- Left half of a drone's tail cone and fin, glued to the right half in the middle plane.
- Datum: centre of the joint with the fuselage; distances aft, up and out.
- Joint collar: oval, 134 mm wide and 117.5 mm high, its top leaning 16° aft, 9 mm deep. A 9.9 mm joiner, square to the joint, runs 80 mm into the tail, 42 out and 22 up.
- Tailplane: an 8 mm cross tube 207 aft at height 0; a seat plate 44 out, 119 x 16 x 2 mm, from 169 to 288 aft. Through the plate go the tailplane's 9 mm wide hook at 181 aft, a 12 x 6 mm servo connector at 228 and a 4 mm peg at 280, all at height 0.
- Fin spar: 8 mm tube in the middle plane, from (147 aft, 17 up) to (215, 287).
- Rudder hinge line through (281, 128), leaning 8.3° back, with three 3 mm hinge legs. The rudder's servo reaches 4.5 mm into this half.
- The right half has 7 mm pegs, 6 mm long, at (150, 187), (240, 187) and (355, 0), and carries the fin above 305 up.
- Fin side load 15 N, shared by both halves. 1,000 a year.

Cone and fin come as one foam moulding, so no joint weakens the fin's root. The mould parts in the middle plane, and everything inside opens toward it: the joiner's groove, half the fin spar's bore, half of each hinge hole and the servo's pocket.

The tubes take the bending at the joint and across the tailplane. Between the joiner's end and the tailplane seat the cone takes it alone, but it is wide: the fin's 15 N, some 155 mm behind that end, stress it to only about 0.07 MPa. So the foam can be thin: 4 mm round the cone and 3.8 mm over the fin's hollows. It is thicker where something is held. A ring that reaches 7 mm in from the outer skin backs the spigot in the collar, a ledge surrounds the joiner, and a solid block stands behind the tailplane seat.

The fin has hollows below and above a foam rib, and 3.7 mm of foam on each side of its spar. Behind the spar the lower hollow stops under the servo, which keeps its bed solid.

In a cone that is hollow under the fin, the foot of the fin spar would have no hold: its lowest 27 mm would stand free, and the 4 mm roof would be left to take the fin's bending, 15 N x 0.15 m = 2.3 N m. Foam round the foot alone would not hold it: over 27 mm the 8 mm tube would press with 6 x 2,300 / (8 x 27²) = 2.4 MPa, and moulded foam crushes at about 0.3 MPa. So the fin's own foam passes the bending on to the cone, which is solid under the fin from 95 to 175 aft, from the roof down to 22 up and from the middle plane to the side wall. On these 80 mm the fin's root, some 35 mm thick, is stressed to 2,300 / (80 x 35² / 6) = 0.14 MPa. Beside the root, block and roof are together some 25 mm deep and pass half the bending to each side wall, at 1,150 / (80 x 25² / 6) = 0.14 MPa. The rudder servo's lead passes below and climbs to 20 up at the block's rear end, so the block reaches no lower, and the spar's last 5 mm stand free. The right half needs the same block, which is asked of its designer.

Tapered sockets, 0.2 mm wider and 0.5 mm deeper than the right half's pegs, line up the halves and leave room for glue.

CAD program (FreeCAD, mm):

```python
"""Left tail. x points to the right, y forward, z up; the brief's datum lies at (0, -665, 88), and this half at negative x."""

import math
import FreeCAD as App
import Part
from FreeCAD import Vector

X = Vector(1, 0, 0)
Y = Vector(0, 1, 0)
GLUE = 0.1  # play of a glued seat
SKIN, WEB = 1.6, 2  # rims and webs of the plastic fittings
HULL = [(358, 42, 59, 141, 2.0), (335, 57, 46, 154, 2.1), (300, 72, 33, 169, 2.3), (250, 86, 20, 181, 2.6),
        (170, 97, 10, 188, 2.9), (80, 103, 6, 190, 3.2), (-20, 104, 6, 190, 3.2), (-150, 103, 6, 186, 3.2),
        (-320, 97, 7, 176, 3.2), (-420, 88, 11, 167, 3.1), (-520, 79, 19, 157, 3.0), (-650, 67, 33, 143, 2.8),
        (-800, 54, 43, 136, 2.6), (-910, 42, 51, 131, 2.4), (-975, 33, 59, 124, 2.3), (-1020, 20, 68, 108, 2.2),
        (-1046, 9, 75, 98, 2.0)]
TAIL_Y = HULL[-1][0]
CONE_WALL = 4
SEAM_LEAN = 0.026  # 1.5 degrees of draft at the seam of the halves
CONE_ROOM_END = -1000
PEG_D, PEG_L = 7, 6  # locating pegs between the halves
EDGE = 3.4
TUBE_WALL, TUBE_PLAY = 1, 0.1  # joiners are ground this much under their sleeves' bore
SPAR_WEB = 4
CELL_SKIN = 3.8
COLLAR = App.Placement(Vector(0, -665, 88), App.Rotation(X, 16))
COLLAR_W = 9
COLLAR_OVAL = (67, -60, 57.5, 2.8)
CONE_RING = 7  # the cone's wall at the collar
COLLAR_RIB_Z = 10  # two ribs carry the pull of the latches to the rim
CONE_JOINER_X, CONE_JOINER_Z, CONE_SLEEVE_D, CONE_SLEEVE_L = 42, 22, 12, 80  # two carbon joiners carry the tail's moment across the collar
CONE_JOINER_D, CONE_JOINER_YS = CONE_SLEEVE_D - 2 * TUBE_WALL - TUBE_PLAY, (-80, 78)
TAILPLANE_Z, TAIL_HALF, SEAT_X = 88, 0.052, 44
TAIL_ROWS = [(SEAT_X, -802, -1031), (290, -846, -1019)]  # x, leading edge, trailing edge
TAIL_STUB = [(SEAT_X, -802, -1031, 11.9), (34, -800, -1033, 13), (20, -796, -1038, 15), (4, -792, -1043, 18)]
TAIL_SPAR_Y = -872
TAIL_SPAR_D = 8
TAIL_PEG_Y = -945
TAIL_PEG_D = 4
SEAT_YS = (-953, -834)
SEAT_H = 16
HOOK_Y = -846
HOOK_W = 9
HOOK_TAB = 28
TAIL_PLUG = (12, 6, 27)
FIN_ROOT = [(100, -690, -1030, 27, 10), (120, -702, -1010, 24, 9), (135, -720, -998, 19, 8.4), (149, -741, -995, 15, 6.6),
            (168, -753, -996, 13.5, EDGE), (195, -763, -998, 13, EDGE)]
FIN_TIP = (393, -835, -1010, 10.5, EDGE)
FIN_SPAR = ((0, -812, 105), (0, -880, 375))
FIN_CELLS, FIN_SERVO_Z = [(140, 268), (282, 385)], 201  # heights of the hollows; behind the spar the lower one ends under the servo
FIN_BLOCK = (-840, -760, 110)  # both ends and underside of the solid foam under the fin; the rudder servo's lead passes below
CONE_PEGS = [(-815, 275), (-905, 275), (-1020, 88)]
HINGE_GAP = 1.6
ELEVATOR_AT = (104, -972, TAILPLANE_Z)
RUDDER_AT, RUDDER_LEAN, RUDDER_FOOT, RUDDER_HINGES = (0, -946, 216), 8.3, ((-925, 133), (-1020, 153)), (-48, 60, 150)
HINGE_D, HINGE_LEG = 3, 20  # pinned point hinges
SERVO_Y = 62
SERVO_Z = -2
SERVO_T = 13
SERVO_LEAD = (4, 17, 0)
SERVO_COVER = (-15, 34, -21, 30)
SERVO_PLUG, SERVO_PLUG_AT, SERVO_BAY_Y = (8, 4, 11), (-9.5, 0, 2.4), -18  # each servo plugs in beside itself, under its cover

RUDDER = App.Placement(Vector(*RUDDER_AT), App.Rotation(X, RUDDER_LEAN) * App.Rotation(Y, -90))
SERVO = App.Placement(Vector(0, SERVO_Y, SERVO_Z), App.Rotation())
TAIL_PLUG_Y = ELEVATOR_AT[1] + SERVO_Y + SERVO_LEAD[1]


def tan(degrees):
    return math.tan(math.radians(degrees))


def placed(shape, placement):
    return shape.transformed(placement.toMatrix())


def between(a, b, first):
    """The row that lies in a straight line between two rows, at that value of their first column."""
    return [u + (v - u) * (first - a[0]) / (b[0] - a[0]) for u, v in zip(a, b)]


def along(rows, first):
    """The row at that value of the first column, on fair curves that never overshoot the given rows."""
    steps = [b[0] - a[0] for a, b in zip(rows, rows[1:])]
    rates = [[(v - u) / h for u, v in zip(a, b)] for a, b, h in zip(rows, rows[1:], steps)]
    inner = [[2 * p * q / (p + q) if p * q > 0 else 0 for p, q in zip(a, b)] for a, b in zip(rates, rates[1:])]
    slopes = [rates[0], *inner, rates[-1]]
    k = min(max(sum((first - row[0]) * steps[0] >= 0 for row in rows) - 1, 0), len(steps) - 1)
    t, h = (first - rows[k][0]) / steps[k], steps[k]
    return [(1 + 2 * t) * (1 - t) ** 2 * a + t * (1 - t) ** 2 * h * p + t * t * (3 - 2 * t) * b + t * t * (t - 1) * h * q
            for a, b, p, q in zip(rows[k], rows[k + 1], slopes[k], slopes[k + 1])]


def faired(rows):
    """The rows, with one more between each two."""
    numbered = [(k, *row) for k, row in enumerate(rows)]
    return [along(numbered, k / 2)[1:] for k in range(2 * len(rows) - 1)]


def line(start, end):
    return Part.LineSegment(start, end).toShape()


def spline(points):
    """A spline through points, with parameters by the chords."""
    curve = Part.BSplineCurve()
    curve.interpolate(Points=points)
    return curve.toShape()


def even_spline(points):
    """A spline through points, at the parameters 0, 1, 2 and so on."""
    curve = Part.BSplineCurve()
    curve.interpolate(Points=points, Parameters=[float(k) for k in range(len(points))])
    return curve.toShape()


def clamped_spline(points, start, end):
    """A cubic spline through points, at the parameters 0, 1, 2 and so on, with the given derivatives at its ends."""
    last = len(points) - 1
    ratios, slopes = [0], [start]
    for k in range(1, last):
        ratios.append(1 / (4 - ratios[-1]))
        slopes.append(((points[k + 1] - points[k - 1]) * 3 - slopes[-1]) * ratios[-1])
    slopes.append(end)
    for k in range(last - 1, 0, -1):
        slopes[k] = slopes[k] - slopes[k + 1] * ratios[k]
    inner = [points[k] * 2 - points[k + 1] + (slopes[k] * 2 + slopes[k + 1]) * (1 / 3) for k in range(1, last)]
    poles = [points[0], points[0] + start * (1 / 3), *inner, points[-1] - end * (1 / 3), points[-1]]
    curve = Part.BSplineCurve()
    curve.buildFromPolesMultsKnots(poles, [4] + [1] * (last - 1) + [4], [float(k) for k in range(last + 1)], False, 3)
    return curve.toShape()


def prism(corners, x0, x1):
    """A prism along x, over corners (y, z)."""
    points = [Vector(x0, y, z) for y, z in corners]
    return Part.Face(Part.makePolygon(points + points[:1])).extrude(Vector(x1 - x0, 0, 0))


def block(x0, x1, y0, y1, z0, z1):
    return Part.makeBox(abs(x1 - x0), abs(y1 - y0), abs(z1 - z0), Vector(min(x0, x1), min(y0, y1), min(z0, z1)))


def peg(start, direction, d, length, draft=0):
    """A round peg; with draft it narrows on the way."""
    if draft:
        return Part.makeCone(d / 2, d / 2 - length * tan(draft), length, Vector(*start), direction)
    return Part.makeCylinder(d / 2, length, Vector(*start), direction)


def lofted(sections):
    return Part.makeLoft(sections, True, False, False, 8)


def half_lofted(sections):
    """One solid, lofted through the sections of a right half, with a true plane at the seam."""
    faces = sorted(lofted(sections).Faces, key=lambda face: face.CenterOfMass.x)
    edges = [e.Curve.toShape(e.FirstParameter, e.LastParameter) for e in faces[0].OuterWire.OrderedEdges]
    seam = Part.Face(Part.Wire(edges))
    if seam.normalAt(0, 0).x > 0:
        seam.reverse()
    shell = Part.Shell(faces[1:] + [seam])
    shell.sewShape()
    return Part.Solid(shell)


def oval(y, half, low, high, fullness, seam):
    """The hull's section at y, as far as it lies to the right of the seam's x."""
    mid, tall = (low + high) / 2, (high - low) / 2
    points = []
    for k in range(13):
        c, s = math.cos(k * math.pi / 12), math.sin(k * math.pi / 12)
        r = (abs(c) ** fullness + s ** fullness) ** (-1 / fullness)
        points.append(Vector(seam + (half - seam) * r * s, y, mid + (tall - SEAM_LEAN * half * r * s) * r * c))
    start, end = [Vector(sense, 0, -SEAM_LEAN) * (half * math.pi / 12) for sense in (1, -1)]
    return Part.Wire([clamped_spline(points, start, end), line(points[-1], points[0])])


def hull_row(y, wall=0):
    row, ahead = along(HULL, y), along(HULL, y + 1)
    inward = [wall * math.hypot(1, ahead[k] - row[k]) for k in (1, 2, 3)]
    return row[1] - inward[0], row[2] + inward[1], row[3] - inward[2], row[4]


def hull(front, back, wall, seam):
    """The hull between two stations, or with wall the room inside it."""
    count = round((front - back) / 28)
    stations = [front + (back - front) * k / count for k in range(count + 1)]
    return half_lofted([oval(y, *hull_row(y, wall), seam) for y in stations])


def ordinate(t, depth, edge=EDGE):
    """Height of an aerofoil's surface over the chord at the part t of it (NACA four-digit thickness)."""
    return depth * (2.969 * math.sqrt(t) - 1.26 * t - 3.516 * t ** 2 + 2.843 * t ** 3 - 1.036 * t ** 4) + edge / 2 * t


def foil(lead, trail, up, low, edge=EDGE):
    """An aerofoil; without low, only what lies above the chord."""
    parts = [(k / 10) ** 2 for k in range(11)]
    upper = [Vector(lead + (trail - lead) * t, ordinate(t, up, edge), 0) for t in parts]
    lower = [Vector(lead + (trail - lead) * t, -ordinate(t, low, edge) if low else 0, 0) for t in parts]
    under = even_spline(lower) if low else line(lower[0], lower[-1])
    return Part.Wire([even_spline(upper), under, line(upper[-1], lower[-1])])


def band(lead, trail, up, low, front, back, inset):
    """The stretch of an aerofoil from front to back, thinner by inset above and below."""
    ys = [front + (back - front) * (k / 10) ** 1.6 for k in range(11)]
    upper, lower = ([Vector(y, sense * (ordinate((y - lead) / (trail - lead), depth) - inset), 0) for y in ys]
                    for sense, depth in ((1, up), (-1, low)))
    return Part.Wire([spline(upper), line(upper[-1], lower[-1]), spline(lower), line(upper[0], lower[0])])


def tail_section(x, lead, trail, depth, edge=EDGE):
    return placed(foil(lead, trail, depth, depth, edge),
                  App.Placement(Vector(x, 0, TAILPLANE_Z), App.Rotation(Vector(1, 1, 1), 120)))


def fin_plane(z):
    """A level plane with its first axis along y and its second along x."""
    return App.Placement(Vector(0, 0, z), App.Rotation(Vector(1, 1, 0), 180))


def fin_section(z, lead, trail, half, edge):
    return placed(foil(lead, trail, half, 0, edge), fin_plane(z))


def fin_skin():
    root = half_lofted([fin_section(*row) for row in faired(FIN_ROOT)])
    tip = half_lofted([fin_section(*row) for row in (FIN_ROOT[-1], FIN_TIP)])
    return root.fuse(tip).removeSplitter()


def cone_joiner_ledge(d):
    """The foam round a tube of the tail joint, behind the collar."""
    ledge = block(CONE_JOINER_X - d / 2, 90, -COLLAR_W, -(CONE_SLEEVE_L + 7), CONE_JOINER_Z - d / 2 - 4, CONE_JOINER_Z + d / 2 + 4)
    return placed(ledge, COLLAR)


def cone_joiner_groove(d, end):
    """The tube's groove in that ledge, open toward the seam."""
    groove = block(10, CONE_JOINER_X, 0, end, CONE_JOINER_Z - d / 2, CONE_JOINER_Z + d / 2)
    groove = groove.fuse(peg((CONE_JOINER_X, 0, CONE_JOINER_Z), Y * end, d, abs(end))).removeSplitter()
    return placed(groove, COLLAR)


def collar_oval(y, inset):
    half, low, high, fullness = COLLAR_OVAL
    return oval(y, half - inset, low + inset, high - inset, fullness, 0)


def collar_end(cone):
    """Cuts the right half of the hull off at the collar's rim, but for a spigot that is glued into the collar."""
    cone = cone.cut(placed(block(-150, 150, -COLLAR_W, 100, -150, 150), COLLAR))
    spigot = half_lofted([collar_oval(-WEB, SKIN + 0.2 + GLUE), collar_oval(-COLLAR_W, SKIN + GLUE)])
    cone = cone.fuse(placed(spigot, COLLAR)).removeSplitter()
    rib_z = COLLAR_RIB_Z + 2
    return cone.cut(placed(block(40, 80, -COLLAR_W, COLLAR_W, -rib_z, rib_z), COLLAR))  # for the collar's ribs and latch


def servo_pocket():
    """Room for a servo, its arm, its plug and its cover, in the surface's frame."""
    top, seat = SERVO_T / 2, -SERVO_T / 2
    body = block(-4, 29 + GLUE, -7.5 - GLUE, 21.5 + GLUE, -30, top)
    arm = block(8.8, 11.2, -13.2, 27.2, -30, top)
    plug = block(SERVO_PLUG_AT[0] - SERVO_PLUG[1] / 2 - GLUE, 4, SERVO_BAY_Y, 21.5 + GLUE, -30, top)
    x0, x1, y0, y1 = SERVO_COVER
    cover = block(x0 - 0.2, x1 + 0.2, y0 - 0.2, y1 + 0.2, -30, seat)
    cover = cover.makeFillet(3, [e for e in cover.Edges if e.BoundBox.ZLength > 1])
    return placed(body.multiFuse([arm, plug, cover]).removeSplitter(), SERVO)


def fin_cells():
    """The hollows of the fin: before its spar, and behind it above and below the servo."""
    def section(z, lead, trail, half, _):
        return placed(band(lead, trail, half, 30, lead - 14, lead + 0.62 * (trail - lead), CELL_SKIN), fin_plane(z))

    (_, y0, z0), (_, y1, z1) = FIN_SPAR
    lane, foot, rib = TAIL_SPAR_D / 2 + SPAR_WEB, FIN_SERVO_Z, FIN_CELLS[1][0]
    lower, upper = [block(-1, 30, -1000, -700, low, high) for low, high in FIN_CELLS]
    columns = lower.fuse(upper)
    columns = columns.cut(prism([(y0 + lane, z0), (2 * y1 - y0 + lane, 2 * z1 - z0),
                                 (2 * y1 - y0 - lane, 2 * z1 - z0), (y0 - lane, z0)], -1, 30))
    columns = columns.cut(prism([between((z0, y0), (z1, y1), z)[::-1] for z in (foot, rib)]
                                + [(-1100, rib), (-1100, foot)], -1, 30))
    cells = lofted([section(*between(FIN_ROOT[-1], FIN_TIP, FIN_CELLS[0][0] - 5)), section(*FIN_TIP)])
    return cells.common(columns)


def cone_half():
    """The right half of tail cone and fin, up to the top of the rudder."""
    lead, trail = TAIL_ROWS[0][1:]
    half = TAIL_HALF * (lead - trail)

    room = hull(-620, CONE_ROOM_END, CONE_WALL, -1)
    room = room.cut(block(SEAT_X - 11, 80, SEAT_YS[0] - 6, lead + 6, TAILPLANE_Z - 17, TAILPLANE_Z + 17))
    room = room.cut(cone_joiner_ledge(CONE_JOINER_D))
    room = room.cut(block(-5, 80, *FIN_BLOCK, 150))  # passes the fin's bending on to the cone
    half_width, low, high, fullness = COLLAR_OVAL  # a ring backs the spigot that is glued into the collar
    bore = Part.Face(oval(5, half_width - CONE_RING, low + CONE_RING, high - CONE_RING, fullness, -3))
    ring = block(-5, 150, 5, -COLLAR_W - 5, -120, 120).cut(bore.extrude(Vector(0, -COLLAR_W - 10, 0)))
    room = room.cut(placed(ring, COLLAR))

    (y0, z0), (y1, z1) = RUDDER_FOOT
    top = FIN_TIP[0]
    gap = prism([(y0, z0), (y1, z1), (y1, top), (y0, top)], -30, 30)
    gap = gap.common(placed(block(-150, 250, -120, HINGE_GAP, -30, 30), RUDDER))

    cone = hull(-630, TAIL_Y, 0, 0)
    cone = cone.fuse(fin_skin()).removeSplitter()
    cone = cone.fuse(lofted([tail_section(*row) for row in TAIL_STUB])).removeSplitter()
    cone = collar_end(cone)
    cuts = [room, gap, fin_cells(), cone_joiner_groove(CONE_JOINER_D + GLUE, CONE_JOINER_YS[0] - 0.5)]

    # Seat of the tailplane
    cuts.append(Part.Face(tail_section(SEAT_X, lead + 0.6, trail, half + 0.5, EDGE + 1)).extrude(Vector(70 - SEAT_X, 0, 0)))
    seat_z = SEAT_H / 2 + 0.2
    seat = block(SEAT_X - WEB, 70, SEAT_YS[0] - 0.2, SEAT_YS[1] + 0.2, TAILPLANE_Z - seat_z, TAILPLANE_Z + seat_z)
    cuts.append(seat.makeFillet(3, [e for e in seat.Edges if e.BoundBox.XLength > 1]))
    cuts.append(peg((0, TAIL_SPAR_Y, TAILPLANE_Z), X, TAIL_SPAR_D + GLUE, SEAT_X))
    cuts.append(peg((SEAT_X, TAIL_PEG_Y, TAILPLANE_Z), X * -1, TAIL_PEG_D + 0.6, 20))
    for x0, x1, y, width, high in ((SEAT_X, 70, HOOK_Y - 1.5, 8, HOOK_TAB + 2),
                                   (20, SEAT_X, HOOK_Y - 1, 10, HOOK_W + 2),
                                   (20, SEAT_X, TAIL_PLUG_Y, TAIL_PLUG[0] + 7, TAIL_PLUG[1] + 3)):
        cuts.append(block(x0, x1, y - width / 2, y + width / 2, TAILPLANE_Z - high / 2, TAILPLANE_Z + high / 2))

    # Fin spar, hinges and the way of the rudder servo's lead
    spar = Vector(*FIN_SPAR[1]) - Vector(*FIN_SPAR[0])
    cuts.append(peg(FIN_SPAR[0], spar, TAIL_SPAR_D + GLUE, spar.Length + 0.5))
    for x in RUDDER_HINGES:
        cuts.append(placed(peg((x, 0, 0), Y, HINGE_D, HINGE_LEG + 0.5), RUDDER))
    lead_y = SERVO_Y + SERVO_LEAD[1]
    cuts.append(placed(block(-125, 0, lead_y - 3, lead_y + 3, -4, 4), RUDDER))

    for tool in cuts:
        cone = cone.cut(tool)
    return cone.removeSplitter()


tail = cone_half().mirror(Vector(0, 0, 0), X)
for y, z in CONE_PEGS:
    tail = tail.cut(peg((0, y, z), X * -1, PEG_D + 2 * GLUE, PEG_L + 0.5, 3))
tail = tail.cut(placed(servo_pocket(), RUDDER))

result = tail
Part.show(result)
```
